Pressing this lever down frees a lift's sliding shelf; letting go locks it again.

Positions are along the lever from its pivot, forward towards the operator.
- Pivot: a 6 mm cross pin in a block whose slot is 16.5 mm wide and runs from −50 to 70 mm.
- A spring presses on the tail at −35 mm, with 96 N at rest and 120 N when the lever is down.
- At 188 to 200 mm the lever rises into one of several round-topped notches, 16.5 mm wide.
- A rubber grip with a 15.5 mm bore sits at 205 to 295 mm.
- The platform's front edge is at 265 mm. The lever must offer a hand at least 60 mm beyond it.
- Side load at the notch: 190 N.
- Hand force: 50 N at most.
- Quantity: 400 a year.

Slot, notches and grip all suit a plain round bar, so the lever is 16 mm C45, sawn to 410 mm, cross-drilled, chamfered in front and zinc-plated. It has no bends or welds.

The front end has a 1 mm × 45° chamfer, cut before plating. A plain sawn end would be sharp where the operator's hand goes and, 0.5 mm wider than the grip's bore, would cut into the rubber as the grip is pushed on. The chamfer leaves a 14 mm end face, which enters the 15.5 mm bore.

The diameter leaves 0.5 mm in the slot and the notch, and grips the rubber by 0.5 mm. Sideways, the bar bends between the slot's end and the notch: 190 N × 124 mm = 24 Nm, or 59 MPa on a 16 mm round, well within C45.

The 6.2 mm cross hole is 47 mm from the rear end. That leaves 12 mm of tail behind the spring. Ahead of the pivot the bar runs 363 mm, so it stands 98 mm out from the platform's edge.

At the middle of the grip the hand needs 120 × 35 / 250 = 17 N, a third of the limit.

CAD program (CadQuery, mm):

```python
"""Lock lever."""

import cadquery as cq

LOCK_D = 16
LOCK_LENGTH = 410
LOCK_TAIL = 47
LOCK_CHAMFER = 1  # front end, for the hand and the grip's bore

bar = (
    cq.Workplane("YZ", origin=(-LOCK_TAIL, 0, 0))
    .circle(LOCK_D / 2)
    .extrude(LOCK_LENGTH)
    .faces(">X")
    .edges()
    .chamfer(LOCK_CHAMFER)
)
hole = cq.Workplane("XZ").circle(6.2 / 2).extrude(LOCK_D, both=True)

result = bar.cut(hole)
```
